A hydraulic damper in a prosthetic knee must slow the shin before the knee comes straight. A part carried on the piston does this by covering an oil port in the cylinder wall. Datum: the shoulder under the piston's neck, upward.

- Neck: 22 mm across, 5.7 mm long. The shoulder is 24.8 mm across.
- Cylinder bore: 25 mm, honed, hard anodised aluminium.
- A spiral retaining ring, 0.55 mm thick and 24.5 mm across, can be placed on the neck wherever this part needs it.
- Port: 2.2 mm across, its centre 1.5 mm above the datum on the straight knee. The piston arrives from below at up to 0.1 m/s.
- Closing should begin 3 to 4 mm before straight and be complete at least 1 mm before it.
- Once it is covered, oil should leave mainly by a separate 0.5 mm jet.
- The piston may run slightly off centre in the bore.
- Silicone oil, -10 to 50 °C; millions of strokes; 800 a year.

The ring must fit the bore closely without forcing the piston to do so. I make it a plain, unslit ring that floats: 24.96 mm outside, which leaves 0.02 mm a side in the bore, and 22.1 mm inside, which leaves 0.05 mm a side on the neck. It centres itself on the cylinder, and a piston that runs a little off centre doesn't press it against the wall. A split ring would leak through its gap each time the gap passed the port, and the jet would no longer set the cushion.

Phosphor bronze runs well on the hard-anodised bore. The ring is turned and then ground outside.

Its length sets the timing. At 4 mm, its top edge reaches the port 3.6 mm before straight. The full diameter ends 0.2 mm lower, under the chamfer, and has covered the port 1.2 mm before straight. The retaining ring fits above it on the 5.7 mm neck. Small chamfers on the outer edges help it past the port's rim.

The part in FreeCAD (millimetres):

```python
"""Cushion ring."""

import FreeCAD as App
import Part
from FreeCAD import Vector

BORE_D = 25
CUSHION_RING = (22.1, BORE_D - 0.04, 4)

CUSHION_PROFILE = [(CUSHION_RING[1] / 2 - 0.1, 0), (CUSHION_RING[1] / 2, 0.2), (CUSHION_RING[1] / 2, CUSHION_RING[2] - 0.2), (CUSHION_RING[1] / 2 - 0.1, CUSHION_RING[2])]
profile = [(CUSHION_RING[0] / 2, 0), *CUSHION_PROFILE, (CUSHION_RING[0] / 2, CUSHION_RING[2])]

points = [Vector(r, 0, z) for r, z in profile]
face = Part.Face(Part.makePolygon(points + points[:1]))

result = face.revolve(Vector(0, 0, 0), Vector(0, 0, 1), 360)
Part.show(result)
```
